A drone's landing legs hang from its 40 mm carbon arm tubes. Each leg ends in a metal head with a saddle that lies against the tube from below; two of these pieces pull tube and head together.

Datum: the tube's axis, y upward, x across. The head is 12 mm wide, from x = −6 to 6. An M3 × 30 screw crosses it level at y = −24. It comes from +x, runs in the head's own thread and takes a lock nut 4 mm high at −x. The second piece sits 21 mm along the tube. Tubes vary from 39.6 to 40 mm, and all must be gripped. In flight each piece carries 50 N. A 3 g landing tips the leg on its saddle and can pull one piece with 1 kN. The screw, too, can pull with 1 kN. 3,200 a year.

Landing and tightening rule here, with 1 kN each; the 50 N of flight hardly count. The piece is an open ring with two ears. The ear at +x is 6 mm thick and is clamped flat on the head. The other is 4.5 mm thick and starts 1.5 mm off the head; the nut draws it in and closes the ring. That slit takes up 1.5/π = 0.48 mm of diameter, so a 39.6 mm tube is still gripped before the ear touches.

The ring is 2.5 × 12 mm. The screw's lever of 24 mm against 21 mm at the ring's top makes about 1.13 kN there, or 38 MPa. A landing, shared by the ring's two sides, adds 500/30 = 17 MPa. Bending is worse, and sets the width. Where the free ear leaves the tube it is 4.3 × 12 mm, and the screw pulls 5 mm below: 5000/37 = 135 MPa. Just beyond, where the ring thins to 2.5 mm, the screw's 6.8 N m less the tube's push of 1.07 kN at 4.4 mm leaves 2.1 N m, which with the pull makes about 200 MPa, or 220 with a landing. 6061-T6 yields from 240 MPa, so the piece holds. If it were only 6 mm wide along the tube, the screw alone would make about 400 MPa here and bend it for good. At 12 mm, 9 mm stay free between the two pieces. 7075-T6 would bear the load at 6 mm, but wet with a crop sprayer's fertiliser it can crack under a lasting stress of some 300 MPa. The ears end 12 mm each side, so screw and nut fit in 30 mm.

It is laser-cut from 6061 plate, 12 mm thick. The bore is milled while the ring is still closed and stiff, and the gap is opened last.

CAD program (build123d, mm):

```python
"""Clamp band. The screw runs in the socket's thread and clamps the thick ear on its head. The lock nut then draws the free ear, and with it the band round the tube and the tube into the saddle."""

from build123d import *

M3_CLEAR = 3.4
TUBE_D = 40
BAND_WIDTH = 12  # at 6, the screw's 1 kN would bend the ring for good beside the free ear
BAND_WALL = 2.5
BAND_EAR = 12
BAND_DROP = 29
BAND_SCREW_DROP = 24
LEG_HEAD_WIDTH = 12
BAND_SLIT = 1.5  # between the free ear and the socket's head; it stays open on any tube over 39.55
CUT = Mode.SUBTRACT


def rod(start, end, d):
    """A cylinder from point to point."""
    run = Vector(end) - Vector(start)
    return Solid.make_cylinder(d / 2, run.length, Plane(start, z_dir=run))


def clamp_band_outline():
    with BuildSketch() as flat:
        Circle(TUBE_D / 2 + BAND_WALL)
        Rectangle(2 * BAND_EAR, BAND_DROP, align=(Align.CENTER, Align.MAX))
        fillet([v for v in flat.vertices() if -BAND_DROP + 1 < v.Y < -1], 3)
    return flat.sketch


BAND_GAP = LEG_HEAD_WIDTH + BAND_SLIT


def clamp_band_opening(drop=BAND_DROP):
    """The bore and the gap between the ears, whose corners are rounded where they meet the tube. The thick ear, at +x, lies on the socket's head."""
    with BuildSketch() as opening:
        Circle(TUBE_D / 2)
        SlotCenterPoint((-BAND_SLIT / 2, -drop / 2), (-BAND_SLIT / 2, 0), BAND_GAP)
        fillet([v for v in opening.vertices() if -TUBE_D / 2 < v.Y < -1], 1)
    return opening.sketch


with BuildPart() as band:
    extrude(clamp_band_outline(), BAND_WIDTH / 2, both=True)
    extrude(clamp_band_opening(), BAND_WIDTH, both=True, mode=CUT)
    add(rod((-TUBE_D, -BAND_SCREW_DROP, 0), (TUBE_D, -BAND_SCREW_DROP, 0), M3_CLEAR), mode=CUT)

result = band.part
```
